Four of these hang a drone's liquid tank from its landing legs; with 3,000 drones a year that makes 12,000.

The leg is a 20 mm aluminium tube leaning 20 degrees from upright, its foot outward. The tank has a level ledge with an upright M5 bolt coming through it from below. Take the bolt's axis at the ledge's top as datum. The leg's axis passes 21.9 mm outboard of it at a height of 20.5 mm. The tank's wall rises 11 mm inboard of the bolt.

Tank, liquid, packs and pump weigh about 16.3 kg. At full thrust the drone accelerates them so that each clamp carries about 120 N downward. The height along the leg must be adjustable at assembly, and the leg may not be drilled. The bolt's nut is out of a spanner's easy reach. Pesticide drips on everything here.

The clamp needs a grip on a leaning tube and a level foot, in one corrosion-proof piece. I mould it in PA6-GF30.

A split ring, 27 mm outside and 28 mm long, surrounds the leg. Its bore is 20 mm at the middle and opens by 0.26 mm toward both ends, because the mould's halves meet there and draw along the leg. A 2.4 mm slit between two ears faces outboard, where an M3 screw can be reached to pinch it. The hold against 120 N is to be tested.

The foot is 6 mm thick and set at 20 degrees to the ring, so it lies flat on the ledge. It ends 7.5 mm inboard of the bolt, clear of the tank's wall. Two gussets tie it to the ring. They stand 8.2 mm apart and hold the 8 mm M5 nut, so the bolt can be tightened from below without a spanner on the nut.

The part in build123d (millimetres):

```python
"""Tank clamp. The origin is the middle of the ring, on the leg's axis; z points up along the leg, x outboard and square to it.
TANK_FOOT_SEAT is the brief's datum, the bolt's axis at the ledge's top, with its z upright."""

from math import atan2, cos, degrees, hypot, radians, sin, tan
from build123d import *

SHUT_OFF = tan(radians(3.5))  # the lean of faces on which the halves of a mould shut
SKID_X = 250
SKID_Z = 17
LEG_Y = 70
LEG_LEAN = 20
LEG_D = 20
FITTING_D = 27
TANK_BOLT_X, TANK_CLAMP_STATION, TANK_FOOT = 146, 240, 6
PINCH_HALF, PINCH_END, PINCH_SLIT = 5.5, 22, 2.4
LEDGE_TOP = 222
CUT, KEEP = Mode.SUBTRACT, Mode.INTERSECT


def turned(point, angle):
    a = radians(angle)
    return (point[0] * cos(a) - point[1] * sin(a), point[0] * sin(a) + point[1] * cos(a))


def oblong(u0, u1, v0, v1, corner=()):
    return [(u0, v0, *corner), (u1, v0, *corner), (u1, v1, *corner), (u0, v1, *corner)]


def crossing(a, b):
    """Where two lines (direction of the normal, distance) meet."""
    (s, d), (t, e) = (radians(a[0]), a[1]), (radians(b[0]), b[1])
    return ((d * sin(t) - e * sin(s)) / sin(t - s), (e * cos(s) - d * cos(t)) / sin(t - s))


def inset(corners, *by):
    """An anticlockwise polygon with its sides moved inward, by each amount in turn."""
    normals = [degrees(atan2(a[0] - b[0], b[1] - a[1])) for a, b in zip(corners, [*corners[1:], corners[0]])]
    sides = [(n, turned(p, -n)[0] - by[k % len(by)]) for k, (n, p) in enumerate(zip(normals, corners))]
    return [crossing(sides[k - 1], side) for k, side in enumerate(sides)]


def outline(corners):
    """A sketch through corners (u, v) or (u, v, radius)."""
    sketch = Face(Wire.make_polygon([p[:2] for p in corners]))
    for radius in sorted({p[2] for p in corners if len(p) > 2}):
        sketch = sketch.fillet_2d(radius, [v for v in sketch.vertices() if any(p[2:] == (radius,) and hypot(v.X - p[0], v.Y - p[1]) < 1e-6 for p in corners)])
    return sketch if sketch.normal_at().Z > 0 else -sketch


def faceted(rings):
    """A solid with flat faces through rings (height, corners) whose sides are parallel."""
    rings = [[(*p, z) for p in corners] for z, corners in rings]
    walls = [[a[k - 1], a[k], b[k], b[k - 1]] for a, b in zip(rings, rings[1:]) for k in range(len(a))]
    return Solid(Shell([Face(Wire.make_polygon(w)) for w in (rings[0], *walls, rings[-1])])).fix()


def stepped(corners, *levels):
    """A drafted prism through levels (height, inset)."""
    return faceted([(z, inset(corners, by)) for z, by in levels])


def prism(sketch, start, end):
    return Solid.extrude(Pos(0, 0, start) * sketch, (0, 0, end - start))


def revolved(profile):
    """A profile of (radius, height) revolved about z."""
    return Solid.revolve(Plane.XZ * outline(profile), 360, Axis.Z)


def peg(diameter, start, end, end_diameter=None):
    return revolved([(0, start), (diameter / 2, start), ((end_diameter or diameter) / 2, end), (0, end)])


ALONG_Y = Plane.XZ.location
SIDES = [Rot(0, 0, 0), Rot(0, 0, 180)]
SKIDS = [side * Pos(SKID_X, 0, SKID_Z) * Rot(0, -LEG_LEAN, 0) for side in SIDES]
LEGS = [skid * Pos(0, y) for skid in SKIDS for y in (-LEG_Y, LEG_Y)]
TANK_BOLTS = [side * Pos(TANK_BOLT_X, y) for side in SIDES for y in (-LEG_Y, LEG_Y)]
TANK_FOOT_SEAT = (LEGS[0] * Pos(0, 0, TANK_CLAMP_STATION)).inverse() * TANK_BOLTS[0] * Pos(0, 0, LEDGE_TOP)
PINCH_SEAT = Pos(17, 0) * ALONG_Y


def pinch_ears():
    """Both ears of a tank clamp, before the slit parts them; their ends lean."""
    return faceted([(z, oblong(8, PINCH_END - z * SHUT_OFF, by - PINCH_HALF, PINCH_HALF - by)) for z, by in ((-14, -0.11), (6, 0.08))])


drilled = True

with BuildPart() as foot:
    add(stepped(oblong(-36, -8, -7.5, 7.5), (-14, 0), (14, 0.3)))
    add(TANK_FOOT_SEAT * ALONG_Y * prism(outline([(-7.5, 0), (30, 0), (30, 24), (8, 24), (-7.5, TANK_FOOT + 2)]), -10, 10), mode=KEEP)
    # the nut lies between two gussets, which keep it from turning
    add(TANK_FOOT_SEAT * stepped(oblong(-12, 30, -4.1, 4.1), (TANK_FOOT, 0), (26, -0.3)), mode=CUT)
with BuildPart() as clamp:
    add(peg(FITTING_D + 0.3, -14, 14, FITTING_D - 0.3))
    add(pinch_ears())
    add(foot.part)
    add(revolved([(0, -15), (LEG_D / 2 + 0.14, -15), (LEG_D / 2, 0), (LEG_D / 2 + 0.14, 15), (0, 15)]), mode=CUT)
    add(stepped(oblong(5, 25, -PINCH_SLIT / 2, PINCH_SLIT / 2), (-15, -0.15), (0, 0), (15, -0.15)), mode=CUT)
    if drilled:
        add([PINCH_SEAT * peg(3.4, -10, 10), TANK_FOOT_SEAT * peg(5.5, 0, TANK_FOOT)], mode=CUT)

result = clamp.part
```
